Design a levelling machine's sliding arm, with the frame behind it and a carriage running along its front. Datum: its centre; left and right are as seen from the front.

- Four size 15 rails, M4 every 60 mm, from 30 mm each way: undersides 24 mm ahead and behind, centres 26.5 mm above and below.
- Two racks, 15 x 15 x 697, M4 at 60, 180 and 300 mm each way. The upper one stands 34 mm up with its back 21 mm and its holes 15.5 mm ahead, teeth rearward. The lower one hangs 34 mm down, from 9 to 24 mm behind, its holes along its middle, teeth down.
- The carriage travels 255 mm each way and reaches 84 mm from its middle; end buffers take 10 mm.
- Inside, 50 mm left, sits a cable splitter of 44 x 22 mm, fitted from the front with one M4 screw through its middle. A 205 mm switch strip starts 40 mm right, on the rear, held by two M4 screws 160 mm apart about its middle.

Carriage and head, 21 kg, hang up to 337 mm past supports 226 mm apart; sag under 0.2 mm. Wet cement. 30 a year.

Travel gives the length: 2 x (255 + 84 + 10) = 698, so 700 mm. A closed section is light and stiff, and leaves room for the feeler leads. A sawn aluminium box of 70 x 50 mm with 6 mm walls has about 700,000 mm⁴ left after machining. The sag is 206 x 337² x (337 + 226) / (3 x 69,000 x 700,000) = 0.09 mm.

Raw box section is not straight enough for rails. Each rail and rack therefore lies on a seat milled 1 mm deep, against a shoulder that aligns it. The 5 mm left under the seats gives M4 threads 1.25 diameters.

A slot of 200 x 28 mm in the front wall lets the splitter in. It stays between the rail seats, which are 38 mm apart, and near mid-height, so it costs little bending stiffness. It does open the box to twist, which a loaded test must show. Left open, it would also let wet cement into the tube, to set round the leads. The assembly's designer is therefore asked for a cover: a 1 mm aluminium sheet of 220 x 36 mm, bedded in sealant over the slot once the splitter is in. It laps the slot by 10 mm at the ends and 4 mm along the sides, and the flat wall between the rail seats takes it. The carriage's blocks run 4.3 mm off the rails' undersides, so 3.3 mm off this wall; the sheet on 0.5 mm of sealant leaves them 1.8 mm.

Countersunk M4 holes 7 mm from each end, top and bottom, hold the end caps.

The model, in CadQuery:

```python
"""Beam. Each rail and rack lies on a milled seat, against its shoulder."""

import cadquery as cq

THREAD = 4
CLEARANCE = 4.5
SINK = 2.24  # head of ISO 10642 over its thread
RAIL = 15
RAIL_PITCH = 60
RACK = 15
BEAM_L, BEAM_H, BEAM_W, BEAM_WALL, BEAM_SEAT = 700, 70, 50, 6, 1  # the seats of rails and racks are milled so deep
RAIL_Y, RACK_Z = BEAM_W / 2 - BEAM_SEAT, BEAM_H / 2 - BEAM_SEAT
RAIL_Z, SEAT_W = RACK_Z - RAIL / 2, 18
SLOT_L, SLOT_H = 200, 28
RACK_BOLTS = [60 * k for k in (-5, -3, -1, 1, 3, 5)]
TOP_RACK_BACK, TOP_RACK_BOLT = -21, 5.5
CAP_BOLT = 7
SPLITTER_X = -50
ARM_SENSOR_X = 40
FLAG_L = 205
FLAG_HOLES = 160


def rail_holes(length):
    count = int((length - 30) // RAIL_PITCH) + 1
    return [RAIL_PITCH * (k - (count - 1) / 2) for k in range(count)]


BOTTOM_RACK_Y, SEAT_WALL = RAIL_Y - RACK / 2, BEAM_WALL - BEAM_SEAT
FLAG_X = ARM_SENSOR_X + FLAG_L / 2
CAP_X = BEAM_L / 2 - CAP_BOLT

part = (
    cq.Workplane("YZ")
    .rect(BEAM_W, BEAM_H)
    .rect(BEAM_W - 2 * BEAM_WALL, BEAM_H - 2 * BEAM_WALL)
    .extrude(BEAM_L / 2, both=True)
)

# seats of the rails, the top rack and the bottom rack
part = (
    part.rarray(BEAM_W - BEAM_SEAT, 2 * RAIL_Z - RAIL + SEAT_W, 2, 2)
    .rect(BEAM_SEAT, SEAT_W)
    .extrude(BEAM_L / 2, combine="cut", both=True)
    .pushPoints([(TOP_RACK_BACK + SEAT_W / 2, RACK_Z + BEAM_SEAT / 2)])
    .rect(SEAT_W, BEAM_SEAT)
    .extrude(BEAM_L / 2, combine="cut", both=True)
    .pushPoints([(RAIL_Y - RACK + SEAT_W / 2, -RACK_Z - BEAM_SEAT / 2)])
    .rect(SEAT_W, BEAM_SEAT)
    .extrude(BEAM_L / 2, combine="cut", both=True)
)

# lets the splitter in; a cover of 220 x 36 x 1, bedded in sealant, then shuts it
part = part.cut(cq.Workplane("XZ").slot2D(SLOT_L, SLOT_H).extrude(BEAM_W))

# rails: through both walls
part = (
    part.copyWorkplane(cq.Workplane("XZ", origin=(0, -BEAM_W / 2, 0)))
    .pushPoints([(x, z) for z in (RAIL_Z, -RAIL_Z) for x in rail_holes(BEAM_L)])
    .hole(THREAD)
)

# rear: from the hollow out through the rear wall
part = (
    part.copyWorkplane(cq.Workplane("XZ"))
    .pushPoints([(x, 0) for x in (SPLITTER_X, FLAG_X - FLAG_HOLES / 2, FLAG_X + FLAG_HOLES / 2)])
    .hole(THREAD)
)

# top rack
part = (
    part.copyWorkplane(cq.Workplane("XY", origin=(0, 0, RACK_Z)))
    .pushPoints([(x, TOP_RACK_BACK + TOP_RACK_BOLT) for x in RACK_BOLTS])
    .hole(THREAD, SEAT_WALL)
)

# bottom rack: from the hollow down through the bottom wall
part = (
    part.copyWorkplane(cq.Workplane("XY"))
    .pushPoints([(x, BOTTOM_RACK_Y) for x in RACK_BOLTS])
    .hole(THREAD)
)

# caps, top and bottom
part = (
    part.copyWorkplane(cq.Workplane("XY", origin=(0, 0, BEAM_H / 2)))
    .pushPoints([(CAP_X, 0), (-CAP_X, 0)])
    .cskHole(CLEARANCE, SINK * THREAD, 90, BEAM_WALL)
    .copyWorkplane(cq.Workplane("YX", origin=(0, 0, -BEAM_H / 2)))
    .pushPoints([(0, CAP_X), (0, -CAP_X)])
    .cskHole(CLEARANCE, SINK * THREAD, 90, BEAM_WALL)
)

result = part
```
